Inside a generator, a moulded wiring box stands directly above an air channel that leads to the engine's blower. This part separates the two, yet must let the blower draw some air down out of the box, past a 14 W heat sink.

Datum: x from the centre plane; y forward from the steel partition's front face; z from the fixing screws.

- Fixing: two 6.3 mm tapping screws into the partition at x = -80 and 38.
- The parting level is z = 14. There the moulding's inner walls stand at x = -41 and 60 at the front, leaning out to x = 64 at the partition, with the front wall at y = 177.
- A side pocket reaches to x = -138, but only up to y = 30.
- Mains wiring above: no finger may reach through from either side.
- Cool outdoor air, sometimes damp.
- Quantity: 20,000 a year.

A flat shelf with one flange does the job. I fold it from 1.5 mm galvanised steel: it won't burn beside mains wiring, and it holds its shape on two screws at one edge. The flange hangs 25 mm down the partition and has two 7 mm clearance holes.

The plate follows the moulding, with a wide root in the side pocket and a narrower tongue to the front. It stays 1 to 4 mm off the walls, enough to slide in past the moulding's draft. All round, that gap adds up to about 10 cm². The leak does no harm, since this air too is drawn down out of the box.

For the air I pierce seven slots, 6 mm wide and 86 mm long, at 12 mm pitch. Together they open about 36 cm². Six millimetres keeps a finger out, and long slots give more area than round holes of that width. They run front to back over the tongue, where the channel lies below. It is blanked and folded, then tumbled, so wires don't meet a burr.

The part in OpenSCAD (millimetres):

```openscad
// Box barrier. Parts the wiring box from the air channel below it. Through its slots the blower draws air from the box's vents past the regulator's sink.
// Drawn in the whole generator's axes: the partition's front face is at y = -372, forward is toward -y, and the fixing screws are at z = 498.

$fn = 96;

SHEET_T = 1.5;
PARTITION_Y = -372;
CLEAR = 7;
BULK_T = 3;
CHANNEL_Y = -552;
POCKET_Y = -405;
BARRIER_Z = 512;
BARRIER_SCREWS = [[-80, 498], [38, 498]];
BARRIER_SLOT_X = [-27 : 12 : 45];

root = PARTITION_Y - 2 * SHEET_T;
tip = CHANNEL_Y + BULK_T + 1;
corner_r = 4;
flange_x = [-100, 52];
flange_h = 25;
eps = 1;

function arc(centre, r, from, to, steps = 24) =
    [for (k = [0 : steps])
        let (a = from + (to - from) * k / steps)
        centre + r * [cos(a), sin(a)]];

// Rounds the outer corners, then the inner ones.
module round_corners(r) {
    offset(r = -r) offset(delta = r)
        offset(r = r) offset(delta = -r)
            children();
}

// A slot between the centres of its round ends.
module slot(width, a, b) {
    hull() {
        translate(a) circle(d = width);
        translate(b) circle(d = width);
    }
}

module plate() {
    translate([0, 0, BARRIER_Z - SHEET_T])
        linear_extrude(SHEET_T)
            difference() {
                round_corners(corner_r)
                    polygon([
                        [-136, root], [-136, POCKET_Y + 4], [-40, POCKET_Y + 4],
                        [-40, tip], [59, tip], [62, root]
                    ]);
                for (x = BARRIER_SLOT_X)
                    slot(6, [x, root - 25], [x, root - 105]);
            }
}

// The section of the bent sheet, in y and z. The inside radius is one thickness.
module folded() {
    centre = [root, BARRIER_Z - 2 * SHEET_T];
    polygon(concat(
        [[PARTITION_Y, BARRIER_Z - flange_h]],
        arc(centre, 2 * SHEET_T, 0, 90),
        [[root - 5, BARRIER_Z], [root - 5, BARRIER_Z - SHEET_T]],
        arc(centre, SHEET_T, 90, 0),
        [[PARTITION_Y - SHEET_T, BARRIER_Z - flange_h]]
    ));
}

// The flange seen from the front, in x and z, open above the bend.
module flange_outline() {
    difference() {
        round_corners(corner_r)
            translate([flange_x[0], BARRIER_Z - flange_h])
                square([flange_x[1] - flange_x[0], flange_h + 10]);
        for (p = BARRIER_SCREWS)
            translate(p) circle(d = CLEAR);
    }
}

module flange() {
    intersection() {
        translate([flange_x[0] - eps, 0, 0])
            rotate([90, 0, 90])
                linear_extrude(flange_x[1] - flange_x[0] + 2 * eps)
                    folded();
        translate([0, PARTITION_Y + eps, 0])
            rotate([90, 0, 0])
                linear_extrude(PARTITION_Y - root + 5 + 2 * eps)
                    flange_outline();
    }
}

union() {
    plate();
    flange();
}
```
